The lance is the straight pipe that feeds a cleaning nozzle on an underwater crawler and lets its height be set by hand.

- Water: 200 bar, about 30 L/min.
- Both ends: male G1/4, 16 mm long, into the nozzle below and a hose swivel above.
- Each joint is sealed by a bonded washer, 13.74 bore, 20.57 outside, 2.03 thick, that must sit centred.
- Held in a clamp with a 20 mm bore, 24 long, by a set screw. It must slide 16 mm with the clamp still fully filled.
- Side knock: up to 180 N at the nozzle's mouth, 44 mm beyond the lance's shoulder.
- Sea water, inside and out.

Five are needed each year.

Clamp length plus travel gives the body: 24 + 16 = 40 mm, at 19.96 diameter to slide in the clamp. With a 16 mm stud at each end the lance is 72 long, turned from 316 bar and drilled through.

The 6 mm bore carries 30 L/min at 18 m/s. That is 1.6 bar of dynamic pressure, small against 200.

Each thread needs a relief at the shoulder, and a bonded washer would drop into it and sit off centre. So a land of 13.5, 1.8 long, comes first. It centres the washer and stays shorter than its 2.03 thickness, so the joint still closes.

The 11.16 relief is the weakest section. Pressure puts 36 MPa at its bore, and the knock adds 180 N × 42 mm / 125 mm³ = 60 MPa, both low for 316.

The model, in CadQuery:

```python
"""Lance. z = 0 is the nozzle's mouth, 44 mm below the lower shoulder; z points up to the hose swivel."""

import cadquery as cq

FIT = 0.04  # play of a spigot or slip fit, off the shaft
LEAD = 0.5  # lead-in chamfer
G_QUARTER = 13.16
G_SEAL_THICK = 2.03  # bonded seal G1/4
NOZZLE_LONG = 42
LANCE_D, LANCE_BORE, LANCE_LONG, LANCE_THREAD = 20, 6, 40, 16
LANCE_LAND_D, LANCE_LAND_LONG = 13.5, 1.8  # centres each bonded seal, which would drop into the thread's relief
LANCE_RELIEF_D, LANCE_RELIEF_WIDE = G_QUARTER - 2, 2.5
LANCE_RELIEF_END = LANCE_LAND_LONG + LANCE_RELIEF_WIDE  # from the shoulder
LANCE_LOW = NOZZLE_LONG + G_SEAL_THICK
LANCE_TOP = LANCE_LOW + LANCE_LONG


def half_section(*corners):
    """Half of a turned section from its corners (diameter, z) or (diameter, z, chamfer)."""
    points = [cq.Vector(c[0] / 2, c[1]) for c in corners]
    outline = []
    for k, corner in enumerate(corners):
        here = points[k]
        if len(corner) == 2:
            outline.append(here)
        else:
            outline += [here + (other - here).normalized() * corner[2] for other in (points[k - 1], points[(k + 1) % len(points)])]
    return cq.Workplane("XZ").polyline([(p.x, p.y) for p in outline]).close()


low, top, body, relief = LANCE_LOW, LANCE_TOP, LANCE_D - FIT, LANCE_RELIEF_D
stud = [(body, 0, LEAD), (LANCE_LAND_D, 0), (LANCE_LAND_D, LANCE_LAND_LONG, LEAD), (relief, LANCE_LAND_LONG), (relief, LANCE_RELIEF_END),
        (G_QUARTER, LANCE_RELIEF_END), (G_QUARTER, LANCE_THREAD, 1), (LANCE_BORE, LANCE_THREAD)]
lance = half_section(
    *[(d, low - z, *edge) for d, z, *edge in reversed(stud)],
    *[(d, top + z, *edge) for d, z, *edge in stud],
).revolve(360, (0, 0, 0), (0, 1, 0))

result = lance
```
